This is the moving part of a pump's non-return valve. It closes a 20 mm opening whose flat steel land reaches out to 23.8 mm; heights count from that land. A cage guides it in a bore that is 24.1 mm at its narrowest. A coil spring of 8.8 mm inside diameter presses on its middle and must stay centred. A fixed post, 6.6 mm thick, ends 8 mm above the land and stops the part, which should lift at least 3 mm to pass 1.3 l/s. Shut, it bears 83 bar of fresh water, and it cycles 20 times a second. Production takes 18,000 a year.

Strength sets the thickness. Over the 20 mm opening, 83 bar bends a 3 mm disc at about 1.24 x 8.3 x 10² / 3² = 114 MPa. At 2 mm it would be 257 MPa, above the yield of soft 316 stainless, which I choose for constant wetting.

The diameter is 23.6 mm. That leaves at least 0.25 mm of play all round in the cage and still covers more than 1 mm of the land when the disc sits to one side.

A pip embossed in the middle, 1.5 mm high and 8 mm wide at its foot, centres the spring. It also meets the post. The lift is therefore 8 - 3 - 1.5 = 3.5 mm, which lets the peak flow past at 6 m/s.

Embossing and blanking make it quickly from strip, and the sealing face is then ground flat.

The model, in CadQuery:

```python
"""Valve disc. A flat disc; an embossed pip centres the spring."""

import cadquery as cq

DISC_D = 23.6
DISC_T = 3
DISC_PIP = (5, 1.5)

d, h = DISC_PIP

result = (
    cq.Workplane("XZ")
    .polyline([
        (0, h),
        (d / 2, h),
        (d / 2 + h, 0),
        (DISC_D / 2, 0),
        (DISC_D / 2, DISC_T),
        (d / 2 + h, DISC_T),
        (d / 2, DISC_T + h),
        (0, DISC_T + h),
    ])
    .close()
    .revolve(360, (0, 0, 0), (0, 1, 0))
)
```
